Please design the bone between the knuckle and the middle joint of a life-size robotic index finger. Measure from the knuckle pin's centre: z toward the fingertip, y toward the palm side.

The knuckle pin is 2 mm thick and turns freely in the finger base's tongue, which is 9.4 wide and 8.7 in radius. A beak on that tongue's back reaches z 9, where it must stop this bone when straight. The next pin, also 2 mm, lies at z 50. It is fixed in the second bone's fork, which has a 7.5 mm slot and 6.5 mm radius. Both joints go from straight to 90° toward the palm.

A 0.5 mm tendon passes the two pins at y 7 and 3.9. It pulls 42 N in use and 90 N if the servo stalls. A 1.5 mm elastic cord on the back passes them at y -3.8 and -2.8; its tension must be set separately for each joint. At the knuckle, the middle finger's flank can come within 11.5 mm of this bone's centre line. Fifty a year, for dry classrooms.

One end must hold a pin and the other must turn on one, so the bone is a fork, a waisted shaft and a tongue. The fork is 22 mm wide, which leaves about 0.5 mm to the middle finger where that comes closest. Its slot is 9.9 mm, for 0.25 mm play a side. Recess floors 18 mm apart tell the press where to stop.

The tongue is 7 mm wide. A beak on its back stops the next bone when straight, and the fork's own floor stops the knuckle just past 90°.

The tendon runs in a 1.6 mm channel and leaves it round lips of 3.25 mm radius. At 42 N they carry 42 / (3.25 × 0.5) = 26 MPa, where a sharp edge would cut. A screw at z 30 pinches the cord, so each joint has its own length of elastic.

PETG, printed on its back: the layers then run along the bone, and bending does not pull them apart. The pin bores are reamed in a jig.

CAD program (CadQuery, mm):

```python
"""Index first bone."""

import math
import cadquery as cq

# the knuckle, at the origin
KNUCKLE_R, KNUCKLE_TONGUE, KNUCKLE_ARM, KNUCKLE_DEPTH, KNUCKLE_PIN, KNUCKLE_CORD = 9, 9.4, 7, 6.7, 18, 3.8
# the middle joint, at the bone's far end
MIDDLE_R, MIDDLE_TONGUE, MIDDLE_ARM, MIDDLE_CORD, MIDDLE_CAM = 6.5, 7, 3.9, 2.8, (0.8, 2.2)
BEND = 90  # range of each joint; about 3 degrees further the fork's floor meets the tongue
FORK_BORE = 2
TONGUE_BORE = 2.1
PIN_RECESS = 3.6  # on both lobes; the press closes on their floors, which are a pin's length apart
SIDE_PLAY, ROLL_PLAY, SHOULDER_PLAY = 0.25, 0.3, 0.5
CHANNEL_D, BORE_D, GROOVE_W = 1.6, 1.8, 2  # tendon's channel in a bone; round ways of cord and tendon
LIP_R, LIP_WALL = 3.5, 2.2  # the tendon leaves each channel round this radius, so far under the bone's face
CLAMP_L = 6
CLAMP_PILOT = 1.6
CLAMP_BOSS = 3.8
CLAMP_ROOM = 4.2
CLAMP_SEAT, CLAMP_DRILLED = 4.9, 0.5  # the pilot hole's mouth and end, before and past the cord's axis
BAND_H, BAND_PROUD = 1.4, 0.5  # the tie round each bone is printed with it
TENDON_D, CORD_D = 0.5, 1.5
LENGTH, FORK, WAIST, HEAD, BAND = 50, 22, 12.4, 14, 30


def rod(a, b, d, past=0):
    a, b = cq.Vector(a), cq.Vector(b)
    way = (b - a).normalized()
    return cq.Solid.makeCylinder(d / 2, (b - a).Length + 2 * past, a - way * past, way)


def turned(wall, at, way):
    """A round tool from its radii and depths, placed at a point with its depth along way (1 or -1 in x)."""
    tool = cq.Workplane("XZ").polyline(wall).close().revolve(360, (0, 0, 0), (0, 1, 0))
    return tool.val().moved(cq.Plane(at, (0, 1, 0), (way, 0, 0)).location)


def bore(at, way, d, depth, lead):
    """A hole from at along way, with a lead-in at its mouth."""
    return turned([(0, -0.2), (d / 2 + lead + 0.2, -0.2), (d / 2, lead), (d / 2, depth), (0, depth)], at, way)


def row_at(rows, z):
    """The row at z, on curves that pass through the given rows and never overshoot them."""
    rates = [[(v - u) / (b[0] - a[0]) for u, v in zip(a, b)] for a, b in zip(rows, rows[1:])]
    slopes = [rates[0], *([2 * p * q / (p + q) if p * q > 0 else 0 for p, q in zip(a, b)] for a, b in zip(rates, rates[1:])), rates[-1]]
    k = max(i for i in range(len(rows) - 1) if i == 0 or rows[i][0] <= z)
    h = rows[k + 1][0] - rows[k][0]
    t = (z - rows[k][0]) / h
    return [(1 + 2 * t) * (1 - t) ** 2 * a + t * (1 - t) ** 2 * h * p + t * t * (3 - 2 * t) * b + t * t * (t - 1) * h * q
            for a, b, p, q in zip(rows[k], rows[k + 1], slopes[k], slopes[k + 1])]


def outline(z, left, right, back, front, fullness, valley, grow=0, count=28):
    """A rounded section at z. fullness: 2 an ellipse, 6 nearly square; valley sinks the middle of its back, which leaves two lobes."""
    points = []
    for k in range(count):
        turn = math.pi / 4 + 2 * math.pi * k / count
        u, v = math.cos(turn), math.sin(turn)
        r = (abs(u) ** fullness + abs(v) ** fullness) ** (-1 / fullness)
        sunk = 1 - (v < 0) * valley * math.exp(-(r * u / 0.42) ** 4)
        points.append(cq.Vector((left + right) / 2 + r * u * ((right - left) / 2 + grow), (back + front) / 2 + r * v * (sunk * (front - back) / 2 + grow), z))
    return cq.Wire.assembleEdges([cq.Edge.makeSpline(points, periodic=True, parameters=list(range(count + 1)))])


def lofted(rows, count=22):
    """A smooth solid along Z through the rows; its sections stand closer toward the ends."""
    first, last = rows[0][0], rows[-1][0]
    shares = [0.25 * k / count + 0.75 * (1 - math.cos(math.pi * k / count)) / 2 for k in range(count + 1)]
    return cq.Solid.makeLoft([outline(*row_at(rows, first + (last - first) * s)) for s in shares])


def band(rows, z):
    section = outline(z - BAND_H / 2, *row_at(rows, z)[1:], grow=BAND_PROUD)
    return cq.Solid.extrudeLinear(section, [], cq.Vector(0, 0, BAND_H))


def band_knot(rows, z):
    return cq.Workplane("XY", origin=(0, row_at(rows, z)[4] - 0.5, z)).box(2.6, 1.6, 2.2, centered=(True, False, True))


def tongue(z, shank, edge):
    """The head of a joint at height z. Its beak on the back meets the floor of the next fork when the digit is straight."""
    r = MIDDLE_R - ROLL_PLAY
    mid, top, diagonal = math.radians(37.5), math.radians(75), math.sqrt(0.5)
    return (
        cq.Workplane("YZ", origin=(-MIDDLE_TONGUE / 2, 0, z))
        .moveTo(-r, MIDDLE_R - r / 2)
        .lineTo(-r, -shank)
        .lineTo(r, -shank)
        .lineTo(r, 0)
        .threePointArc((r * math.cos(mid), r * math.sin(mid)), (r * math.cos(top), r * math.sin(top)))
        .lineTo(-r / 2, MIDDLE_R)
        .threePointArc((-r / 2 - r / 2 * diagonal, MIDDLE_R - r / 2 + r / 2 * diagonal), (-r, MIDDLE_R - r / 2))
        .close()
        .extrude(MIDDLE_TONGUE)
        .faces("|X")
        .edges("not <Z")
        .fillet(edge)
    )


def groove(z):
    """The slit round a tongue's hub. The hub is a cam: as the joint bends, the cord's arm grows with the tendon's."""
    back, palm_side = CORD_D / 2 - MIDDLE_CORD, MIDDLE_ARM - TENDON_D / 2
    cam_y, cam_z = MIDDLE_CAM
    w, h = 1.5 * MIDDLE_R, MIDDLE_R + ROLL_PLAY
    return (
        cq.Workplane("YZ", origin=(-GROOVE_W / 2, 0, z))
        .moveTo(-w, -h)
        .lineTo(back, -h)
        .lineTo(back, cam_z)
        .threePointArc((cam_y, cam_z + cam_y - back), (palm_side, cam_z))
        .lineTo(palm_side, -h)
        .lineTo(w, -h)
        .lineTo(w, h)
        .lineTo(-w, h)
        .close()
        .extrude(GROOVE_W)
    )


def line_at(run, z):
    (y0, z0), (y1, z1) = run
    return y0 + (y1 - y0) * (z - z0) / (z1 - z0)


def tendon_channel(run, start, end):
    """The channel under a roof, between two heights. Under a lip its floor rises to the next hub, so that a line threads through."""
    (y0, z0), (arm, under_lip) = run
    floor = [(line_at(run, z) + TENDON_D / 2 - CHANNEL_D, z) for z in (start, under_lip)]
    floor.append((arm - TENDON_D / 2, end))
    plane = cq.Workplane("YZ", origin=(-CHANNEL_D / 2, 0, 0))
    # What the tendon bears on: straight over its run, and round at both ends.
    roof = (
        plane.pushPoints([((y0 + arm) / 2 + LIP_R, (z0 + under_lip) / 2)])
        .slot2D(
            math.hypot(arm - y0, under_lip - z0) + 2 * LIP_R - TENDON_D,
            2 * LIP_R - TENDON_D,
            math.degrees(math.atan2(under_lip - z0, arm - y0)),
        )
        .extrude(CHANNEL_D)
    )
    way = plane.polyline([(y0 + LIP_R, start), (arm + LIP_R, end), *reversed(floor)]).close().extrude(CHANNEL_D)
    return way.cut(roof)


def clamp_hole(seat):
    """Room for the head, and the pilot hole. That ends at the far wall of the cord's bore, which is the clamp's anvil."""
    pilot, room, drilled = CLAMP_PILOT / 2, CLAMP_ROOM / 2, CLAMP_SEAT + CLAMP_DRILLED
    wall = [(0, -CLAMP_L), (room, -CLAMP_L), (room, 0), (pilot + 0.3, 0), (pilot, 0.3), (pilot, drilled), (0, drilled + 0.6 * pilot)]
    return turned(wall, seat, -1)


def bone_rows(run):
    r, lobe = KNUCKLE_R, (FORK - KNUCKLE_TONGUE) / 2
    # z, width, depth of the back and of the palm side, fullness, depth of the back between its lobes
    rows = [(-r * math.sin(a), FORK - lobe * 1.1 * (1 - math.cos(a)) ** 1.3, r * math.cos(a), r * math.cos(a), 3.2, KNUCKLE_DEPTH * math.cos(a))
            for a in map(math.radians, (78, 62, 42, 20, 0))]
    rows.append((0.23 * LENGTH, WAIST + 0.55 * (FORK - WAIST), KNUCKLE_DEPTH + 0.6 * (r - KNUCKLE_DEPTH), KNUCKLE_ARM + LIP_WALL, 3.2, KNUCKLE_DEPTH))
    waist, back, ahead = 0.48 * LENGTH, KNUCKLE_DEPTH - 0.5, MIDDLE_R + 0.1
    rows.append((waist, WAIST, back, line_at(run, waist) + LIP_WALL, 3, back))
    rows.append((LENGTH - MIDDLE_R - SHOULDER_PLAY, HEAD, ahead, ahead, 3.6, ahead))
    return [(z, -w / 2, w / 2, -back, front, n, 2 * (back - sunk) / (back + front)) for z, w, back, front, n, sunk in rows]


# y and z at the two ends of the straight runs of tendon and cord; the tendon's end on the round lips
lip_z = LIP_R * math.sin(math.radians(BEND / 2))
tendon = (KNUCKLE_ARM, KNUCKLE_R + lip_z), (MIDDLE_ARM, LENGTH - MIDDLE_R - ROLL_PLAY - lip_z)
cord = (-KNUCKLE_CORD, KNUCKLE_R), (-MIDDLE_CORD, LENGTH - MIDDLE_R - ROLL_PLAY)

rows = bone_rows(tendon)
r, half, end = KNUCKLE_R, KNUCKLE_TONGUE / 2 + SIDE_PLAY, cord[1][1]

part = cq.Workplane(obj=lofted(rows)).union(band(rows, BAND)).union(band_knot(rows, BAND))

# the fork's slot, flared at its mouth
slot = (
    cq.Workplane("XZ", origin=(0, 2 * r, 0))
    .polyline([(half, r), (-half, r), (-half, -0.6 * r), (-half - 0.15 * r, -r), (half + 0.15 * r, -r), (half, -0.6 * r)])
    .close()
    .extrude(4 * r)
)
part = part.cut(slot)
for s in (1, -1):
    part = part.cut(rod((s * KNUCKLE_PIN / 2, 0, 0), (s * FORK, 0, 0), PIN_RECESS))
    part = part.cut(bore((s * KNUCKLE_PIN / 2, 0, 0), -s, FORK_BORE, KNUCKLE_PIN / 2 - 1, 0.3))

part = part.union(tongue(LENGTH, MIDDLE_R + 1, 0.8)).cut(groove(LENGTH))
for s in (1, -1):
    part = part.cut(bore((s * MIDDLE_TONGUE / 2, 0, LENGTH), -s, TONGUE_BORE, MIDDLE_TONGUE / 2 + 0.1, 0.3))

# The seat of the cord's screw in a bone. A clamp there gives each joint its own length of cord.
seat = (CLAMP_SEAT, line_at(cord, BAND), BAND)
part = part.union(rod(seat, (0, seat[1], seat[2]), CLAMP_BOSS)).cut(clamp_hole(seat))

part = part.cut(rod((0, *cord[0]), (0, *cord[1]), BORE_D, 0.4))
part = part.cut(tendon_channel(tendon, r - 0.1, end + 0.1))

result = part
```
